A small sealed servo needs its central housing: motor and electronics below, gears above. Heights are in mm from the servo's base, x from mid-case.

- Covers meet it at 2.2 and 22.7; outline 38.6 x 19.8. Gaskets 0.95 high close to 0.7. Screws: 1.7 mm at (±16.7, ±7.3).
- Motor at x = -9.3: 16 mm across, face at 19.8, 4 mm nose, M1.6 screws at y = ±5. Its 3.8 mm pinion enters from below and reaches 23.4.
- First gear: 14.3 mm across, from 21.9, dropped onto a 1.5 mm pin at x = -0.75.
- Second gear: from 23.4, on a 1.2 mm pin directly above the pinion. Its underside is hollow, 6.5 mm across, and its bore starts at 27.4.
- Output at x = 9.7: bearing bore 5 mm, from 25.2. Below it, a potentiometer 11 mm square and 4.2 high with a 3 mm shaft and a 4.4 mm bush, 0.9 high. Its back plate adds 1.2 underneath and has an ear for a 1.7 mm screw at x = 2.3.
- Board: 0.8 thick, underside at 5.5, pushed upwards. Its amplifier stands up to 14.6 and reaches past the motor's side, to x = -2.5 at y = -4.7.
- Lead: leaves at the +x end, 4.6 high.

50,000 a year; wet use.

One moulding in PA6-GF30 locates the motor, the lower ends of both gear pins and the output's lower bearing, so their centres all come from one tool. At 50,000 a year the tool is justified.

A deck, 1.2 mm thick, divides gears from electronics. The motor's nose sits in a 4.03 mm bore, closed all round, through which the pinion also passes. Above it a dome carries the second gear's pin. The dome's side is cut flat, 0.1 mm clear of the first gear's tips, so that gear drops straight down and meets the pinion through the opening.

Three small flats in each pin hole centre and grip the pin without splitting its boss. The output bearing slides on a hollow boss of 4.98 mm, and the potentiometer's shaft rises through it.

Below the deck, a wall stands between the motor and most of the board, and four ledges stop the board. The corner screw holes are cored from both ends, which keeps the long cores short. A notch in the end wall takes the lead's seal.

The model, in CadQuery:

```python
"""Middle case."""

import math
import cadquery as cq

CASE_L = 38.6
CASE_W = 19.8
CORNER_R = 1.1
DRAFT = 0.5
SEAM_Z = 22.7
BASE_SEAM_Z = 2.2
SEAM_BREAK = 0.12  # each skirt's outer edge, which makes the seam a fine groove
WALL = 1.05  # at the seams
DECK = 1.2
DECK_TOP_Z = 21.6
RIB = 0.9
LEAD_IN = 0.3
INNER_R = 0.4
LUG_Z = 25.2
SKIRT = 0.4
GLAND_W = 0.72
GLAND_H = 0.7
RIM_W = 0.9
RIM_H = 0.9  # of the bottom cover
LIP_H = 0.6  # of the middle case, above its gland
SCREW_X = 16.7
SCREW_Y = 7.3
SCREW_D = 1.7
SCREW_CLEAR = 1.8
SCREW_PILOT = 1.45
POST_R = 2.0
STAGE_1 = (0.3, 10, 47, 1.0, 0.2)
STAGE_2 = (0.285, 11, 49, 1.3, 0.18)
STAGE_4 = (0.38, 13, 42, 3.6, 0.04)
SHIFT = 0.4  # pinions plus, wheels minus
WHEEL_ADDENDUM = 0.8  # keeps the tips out of the pinions' roots; the contact ratio is 1.24 or more
CASE_GAP = 0.3  # between a wheel and the case
WHEEL_GAP = 0.5  # between wheels that pass over each other: end play takes 0.3 of it at most, and tilt 0.12
END_PLAY = 0.1  # at each end of each gear
LONG_PIN = (1.5, 13)
SHORT_PIN = (1.2, 8)
PIN_PLAY = 0.03  # of the pin holes, between their flats
PIN_CRUSH = 0.01  # of each of three flats in a pin's hole: they centre and hold the pin over the hole's scatter, and don't split the boss
PIN_BOSS_R = 1.6
DOME_R = 2.9
DOME_T = 0.9
DOME_BOSS_H = 2.6
DOME_GAP = 0.1  # the first gear drops past the dome's flat side
OUTPUT_X = 9.7
MIDDLE_X = OUTPUT_X - STAGE_4[0] * (STAGE_4[1] + STAGE_4[2]) / 2
MOTOR_X = MIDDLE_X - STAGE_1[0] * (STAGE_1[1] + STAGE_1[2]) / 2
LOWER_BEARING = (5, 8, 2.5)  # MR85ZZ
BOSS_PLAY = 0.02
BOSS_SHOULDER_D = 5.7
BOSS_RIB_H = 1.5
MOTOR_Z = 19.8  # its front face
MOTOR_D = 16
MOTOR_NOSE = (4, 0.8)
NOSE_PLAY = 0.03  # in its pilot bore, which is closed all round
MOTOR_SCREW_Y = 5
MOTOR_SCREW_CLEAR = 1.8
MOTOR_PAD_R = 1.9
MOTOR_SEAT_R = 3.8
MOTOR_PLAY = 0.2
POT = (11, 4.2)
POT_BUSH = (4.4, 0.9)
POT_SHAFT_D = 3
POT_EAR = (7.4, 4.4, 1.2)  # hole's distance from the axis, width, thickness; it bears 35 N on the shaft
POT_SCREW = (1.7, 5, 3.2, 1.4)  # pan head tapping screw 1.7 x 5
POT_PLAY = 0.1
POT_RIB = (8, 2.5)
BOARD_Z = 5.5
BOARD_T = 0.8
LEDGE_X = (3, 12.5)
LEDGE_Y = 7.7
PARTITION_Z = 4.8
PARTITION_NOTCH = (-1.9, 15)  # the amplifier passes beyond this y and under this z
GROMMET_NECK_W = 5.6
GROMMET_NECK_Z = 6.1
SLOPE = math.tan(math.radians(DRAFT))
POST_Z = SEAM_Z + GLAND_H
DECK_Z = DECK_TOP_Z - DECK
RIM_Z = POST_Z + LIP_H
HOLE_MID_Z = (POST_Z + BASE_SEAM_Z + RIM_H) / 2
FIRST_Z = DECK_TOP_Z + CASE_GAP
SECOND_Z = FIRST_Z + STAGE_1[3] + WHEEL_GAP
OUTPUT_Z = SECOND_Z + STAGE_2[3] + WHEEL_GAP
DOME_CEILING_Z = SECOND_Z + 0.4
DOME_BOSS_Z = DOME_CEILING_Z + DOME_T + DOME_BOSS_H
SHORT_PIN_Z = DOME_BOSS_Z - 2
LONG_PIN_Z = MOTOR_Z + 0.4
POT_SEAT_Z = DECK_Z - POT[1]
POT_SCREW_X = OUTPUT_X - POT_EAR[0]
PARTITION_X = MOTOR_X + MOTOR_D / 2 + MOTOR_PLAY + RIB / 2
CORNERS = [(sx, sy) for sx in (-1, 1) for sy in (-1, 1)]
SCREWS = [(sx * SCREW_X, sy * SCREW_Y) for sx, sy in CORNERS]
MOTOR_SCREWS = [(MOTOR_X, side * MOTOR_SCREW_Y) for side in (-1, 1)]


def level(z):
    return cq.Workplane("XY", origin=(0, 0, z))


def taper_at(z):
    """How far the case's wall has drawn in at height z."""
    return abs(z - LUG_Z) * SLOPE


def outline(z, inset=0.0, radius=None):
    """The case's section at height z. Inset outlines turn their corners about the screws."""
    edge = inset + taper_at(z)
    corner = radius or (CASE_W / 2 - SCREW_Y - edge if inset else CORNER_R)
    return cq.Sketch().rect(CASE_L - 2 * edge, CASE_W - 2 * edge).vertices().fillet(corner)


def seam(inset):
    """An outline of the lower seam: both seams share it, and so their gasket."""
    return outline(BASE_SEAM_Z, inset)


def corner_blocks(z, radius, height, taper=0):
    """The four corners of the case, each reaching radius past its screw."""
    size = 8
    block = (
        cq.Workplane("XY", origin=(SCREW_X - radius + size / 2, SCREW_Y - radius + size / 2, z))
        .placeSketch(cq.Sketch().rect(size, size).vertices().fillet(radius))
        .extrude(height, taper=taper)
    )
    return block.mirror("YZ", (0, 0, 0), union=True).mirror("XZ", (0, 0, 0), union=True)


def cone(x, y, z, bottom_r, top_r, height):
    """An upright cone that stands at height z."""
    return cq.Solid.makeCone(bottom_r, top_r, height, cq.Vector(x, y, z), cq.Vector(0, 0, 1))


def drafted_rib(x, y, z, length, width, height):
    """A rib that widens upwards from height z by the draft."""
    growth = 2 * height * SLOPE
    return (
        cq.Workplane("XY", origin=(x, y, z))
        .rect(length, width)
        .workplane(offset=height)
        .rect(length + growth, width + growth)
        .loft(ruled=True)
    )


def chamber(z, height):
    """The room inside the case's walls and screw posts, from the seam at height z."""
    room = level(z).placeSketch(seam(WALL)).extrude(height, taper=DRAFT)
    room = room.cut(corner_blocks(z, POST_R, height, -DRAFT))
    return (
        room.edges()
        .filter(lambda e: e.BoundingBox().zlen > height / 2)
        .filter(lambda e: abs(e.Center().x) > SCREW_X + POST_R / 2 or abs(e.Center().y) > SCREW_Y + POST_R / 2)
        .fillet(INNER_R)
    )


def gear_well(z, height):
    """What lies inside the middle case's rim and screw posts from height z."""
    well = level(z).placeSketch(seam(SKIRT + GLAND_W + RIM_W)).extrude(height)
    return well.cut(corner_blocks(z, POST_R, height))


def wheel_tip(stage):
    return stage[0] * (stage[2] / 2 - SHIFT + WHEEL_ADDENDUM)


def revolved(x, *points):
    """A half section (radius, height) turned about the upright axis at x."""
    return cq.Workplane("XZ", origin=(x, 0, 0)).polyline(points).close().revolve(360, (0, 0, 0), (0, 1, 0))


def dome_flat():
    """What is cut off the dome and its boss, so that the first gear drops straight on its pin; it opens the dome to the mesh."""
    x, height = MIDDLE_X - wheel_tip(STAGE_1) - DOME_GAP, DOME_BOSS_Z - DECK_TOP_Z
    return (
        cq.Workplane("XZ")
        .polyline([(x, DECK_TOP_Z), (x + DOME_R, DECK_TOP_Z), (x + DOME_R, DOME_BOSS_Z), (x - height * SLOPE, DOME_BOSS_Z)])
        .close()
        .extrude(DOME_R + 1, both=True)
    )


def dome_room():
    """The motor's pilot bore through the deck, which goes on as the pinion's room in the dome."""
    r, c = (MOTOR_NOSE[0] + NOSE_PLAY) / 2, 0.15
    room = level(MOTOR_Z).center(MOTOR_X, 0).circle(r).extrude(DOME_CEILING_Z - MOTOR_Z)
    return room.union(cone(MOTOR_X, 0, MOTOR_Z, r + c, r, c)).cut(dome_flat())


def middle_case_room():
    """Motor pocket and electronics bay."""
    depth = DECK_Z - BASE_SEAM_Z
    bay = chamber(BASE_SEAM_Z, depth)
    room = bay.faces(">Z").edges().fillet(INNER_R / 2)
    # the posts end on the bottom cover's rim
    room = room.union(level(BASE_SEAM_Z).placeSketch(outline(BASE_SEAM_Z, WALL)).extrude(RIM_H, taper=DRAFT))
    # wall of the motor's pocket, notched for the amplifier
    room = room.cut(drafted_rib(PARTITION_X, 0, PARTITION_Z, RIB - 0.1, CASE_W, depth))
    notch = (
        level(PARTITION_Z)
        .center(PARTITION_X, PARTITION_NOTCH[0] - CASE_W / 2)
        .rect(2 * RIB, CASE_W)
        .extrude(PARTITION_NOTCH[1] - PARTITION_Z, taper=DRAFT)
    )
    room = room.union(notch.intersect(bay))
    # ledges for the board
    for x in LEDGE_X:
        for side in (-1, 1):
            room = room.cut(drafted_rib(x, side * (LEDGE_Y + 1), BOARD_Z + BOARD_T, RIB - 0.1, 2, depth))
    # the motor's seat and the middle pin's boss
    room = (
        room.cut(level(MOTOR_Z).center(MOTOR_X, 0).circle(MOTOR_SEAT_R).extrude(DECK))
        .cut(level(MOTOR_Z).pushPoints(MOTOR_SCREWS).circle(MOTOR_PAD_R).extrude(DECK))
        .cut(level(MOTOR_Z).center(MIDDLE_X, 0).circle(PIN_BOSS_R).extrude(DECK))
    )
    # ribs that clock the potentiometer
    room = room.cut(
        level(DECK_Z - POT_RIB[1])
        .pushPoints([(OUTPUT_X, side * (POT[0] + POT_PLAY + RIB) / 2) for side in (-1, 1)])
        .rect(POT_RIB[0], RIB)
        .extrude(POT_RIB[1])
    )
    # its screw's boss, tied to the pocket's wall
    boss_r, boss_h = POT_EAR[0] - POT[0] / 2 - POT_PLAY, POT[1] + 0.1
    room = room.cut(cone(POT_SCREW_X, 0, POT_SEAT_Z, boss_r, boss_r + boss_h * SLOPE, boss_h))
    room = room.cut(drafted_rib((PARTITION_X + POT_SCREW_X) / 2, 0, POT_SEAT_Z, POT_SCREW_X - PARTITION_X, RIB, boss_h))
    room = room.union(
        cone(POT_SCREW_X, 0, POT_SEAT_Z, SCREW_PILOT / 2 + 0.02, SCREW_PILOT / 2 - 0.03, POT_SCREW[1] - POT_EAR[2] + 0.7)
    )
    room = room.union(cone(POT_SCREW_X, 0, POT_SEAT_Z, SCREW_D / 2 + 0.1, SCREW_PILOT / 2, LEAD_IN))
    return room.union(level(BASE_SEAM_Z).placeSketch(outline(BASE_SEAM_Z, SKIRT)).extrude(GLAND_H))


def grommet_neck():
    """The notch for the lead in the middle case's end wall."""
    half_w = GROMMET_NECK_W / 2
    top_w = half_w - (GROMMET_NECK_Z - BASE_SEAM_Z) / math.tan(math.radians(87))
    return (
        cq.Workplane("YZ", origin=(CASE_L / 2, 0, 0))
        .polyline([(-half_w, BASE_SEAM_Z), (half_w, BASE_SEAM_Z), (top_w, GROMMET_NECK_Z), (-top_w, GROMMET_NECK_Z)])
        .close()
        .extrude(-3)
        .edges("|X")
        .edges(">Z")
        .fillet(1)
    )


boss_top, shoulder_r, seat_r = OUTPUT_Z + LOWER_BEARING[2] - 0.1, BOSS_SHOULDER_D / 2, (LOWER_BEARING[0] - BOSS_PLAY) / 2
case = (
    level(BASE_SEAM_Z)
    .placeSketch(outline(BASE_SEAM_Z, radius=CORNER_R - (SEAM_Z - BASE_SEAM_Z) * SLOPE))
    .extrude(SEAM_Z - BASE_SEAM_Z, taper=-DRAFT)
    .faces("<Z")
    .edges()
    .chamfer(SEAM_BREAK)
    .cut(middle_case_room())
)
# the rim that locates the top case
rim = level(SEAM_Z).placeSketch(seam(SKIRT + GLAND_W)).extrude(RIM_Z - SEAM_Z).faces(">Z").edges().chamfer(0.2)
case = (
    case.union(rim)
    .cut(gear_well(DECK_TOP_Z, RIM_Z - DECK_TOP_Z))
    .cut(corner_blocks(POST_Z, POST_R + LEAD_IN, LIP_H))
)

# hollow boss for the lower bearing, with its ribs
case = case.union(
    revolved(
        OUTPUT_X,
        (0, DECK_TOP_Z),
        (shoulder_r + 0.03, DECK_TOP_Z),
        (shoulder_r, OUTPUT_Z),
        (seat_r, OUTPUT_Z),
        (seat_r, boss_top - LEAD_IN),
        (seat_r - 0.15, boss_top),
        (0, boss_top),
    )
)
boss_ribs = level(DECK_TOP_Z).center(OUTPUT_X, 0)
case = case.union(boss_ribs.box(RIB, 2 * (SCREW_Y + 1), BOSS_RIB_H, centered=(True, True, False)))
case = case.union(boss_ribs.box(SCREW_X + 1 - OUTPUT_X, RIB, BOSS_RIB_H, centered=(False, True, False)))
bush_r, bore_r = (POT_BUSH[0] + POT_PLAY / 2) / 2, (POT_SHAFT_D + POT_PLAY) / 2
case = case.cut(
    revolved(
        OUTPUT_X,
        (0, DECK_Z),
        (bush_r + 0.2, DECK_Z),
        (bush_r, DECK_Z + 0.2),
        (bush_r, DECK_Z + POT_BUSH[1] + 0.1),
        (bore_r + 0.06, DECK_Z + POT_BUSH[1] + 0.4),
        (bore_r, boss_top),
        (0, boss_top),
    )
)

# dome over the motor's pinion, and the seats of both pins
case = (
    case.union(cone(MOTOR_X, 0, DECK_TOP_Z, DOME_R + 0.03, DOME_R, DOME_CEILING_Z + DOME_T - DECK_TOP_Z))
    .union(level(DOME_BOSS_Z - DOME_BOSS_H).center(MOTOR_X, 0).circle(PIN_BOSS_R).extrude(DOME_BOSS_H))
    .cut(dome_flat())
    .cut(dome_room())
    .union(level(DECK_TOP_Z).center(MIDDLE_X, 0).circle(PIN_BOSS_R).extrude(CASE_GAP - END_PLAY))
)
for x, d, top, end in ((MIDDLE_X, LONG_PIN[0], FIRST_Z - END_PLAY, LONG_PIN_Z), (MOTOR_X, SHORT_PIN[0], DOME_BOSS_Z, SHORT_PIN_Z)):
    flats = level(end).center(x, 0).polygon(3, (d - 2 * PIN_CRUSH) / math.cos(math.pi / 3)).extrude(top - end)
    pin_hole = level(end).center(x, 0).circle((d + PIN_PLAY) / 2).extrude(top - end).intersect(flats)
    case = case.cut(pin_hole).cut(cone(x, 0, top - 0.15, d / 2 - 0.05, d / 2 + 0.1, 0.15))
case = case.cut(level(MOTOR_Z).pushPoints(MOTOR_SCREWS).circle(MOTOR_SCREW_CLEAR / 2).extrude(DECK_TOP_Z - MOTOR_Z))

# screw holes, cored from both ends
half = POST_Z - HOLE_MID_Z
for x, y in SCREWS:
    case = case.cut(cone(x, y, HOLE_MID_Z, SCREW_CLEAR / 2, SCREW_CLEAR / 2 + half * SLOPE, half))
    case = case.cut(cone(x, y, HOLE_MID_Z - half, SCREW_CLEAR / 2 + half * SLOPE, SCREW_CLEAR / 2, half))
case = case.cut(grommet_neck())

result = case
```
